We need a link that hangs one jaw of a pair of log tongs from a shackle. There are two per tongs, so 8,000 a year.

Take the shackle pin's axis as datum. The pin is 12 mm, and a 12 mm bolt through the jaw's tail sits 63 mm below it. The shackle's crown is 47.5 mm above the datum inside, and a chain connector needs 25 mm of that. The bolt leaves 8.5 mm ahead of its full thread for the link and the end play. The tail lies in the next layer, 1.3 mm away.

The other jaw shares the link's layer. It stays parallel, 63 sin 2a away, with a the link's angle from vertical, and beside the link its edge is 13 mm from its centre line. The link must stop against it somewhere between 75° and 85°.

The worst pull is 7.6 kN, with no yield at 1.5 times that. Expect rain and mud. The jaws are laser-cut from 8 mm, 450 HB plate, whose sheets have spare areas.

A flat strap with two holes does this job. The pull is offset from the jaw by half of 9.3 mm, so the eye bends as well as stretches.

At 28 mm wide and 8 mm thick, with a 12.5 mm hole, the eye sees 7.6 kN/124 mm² = 61 MPa direct and 214 MPa from the offset, 275 MPa in all. At 1.5 times the load that is 413 MPa, which S355 would not stand. The jaws' 450 HB plate yields at about 1,200 MPa, and links cut from its spare areas need no extra sheet. They are laser-cut, tumbled and powder coated.

The width also sets the stop: 14 mm of link plus 13 mm of jaw meet at 77.3°. The ends are rounded to 14.5 mm, which leaves 33 mm below the shackle's crown. The holes are 0.5 mm over the pins, so about 0.34 mm of play remains after coating.

The part in CadQuery (millimetres):

```python
"""Link. The origin is the axis of the bolt through the jaw's tail; the shackle pin is at x = -63."""

import math

import cadquery as cq

PLATE = 8
LINK_WIDTH, LINK_END_R = 28, 14.5
CENTRES = 63
PIVOT_HOLE = 12.5  # as cut, for M12 with room for the coat
HOLES = [(-CENTRES, 0), (0, 0)]


def strap(width, end_r):
    """The outline of the link."""
    y = width / 2
    x = math.sqrt(end_r**2 - y**2)  # where the end arcs meet the flat sides
    return (
        cq.Workplane("XY")
        .moveTo(-CENTRES - x, -y)
        .lineTo(x, -y)
        .threePointArc((end_r, 0), (x, y))
        .lineTo(-CENTRES - x, y)
        .threePointArc((-CENTRES - end_r, 0), (-CENTRES - x, -y))
        .close()
    )


link = (
    strap(LINK_WIDTH, LINK_END_R)
    .extrude(PLATE)
    .faces(">Z")
    .workplane(origin=(0, 0, 0))
    .pushPoints(HOLES)
    .hole(PIVOT_HOLE)
)

result = link
```
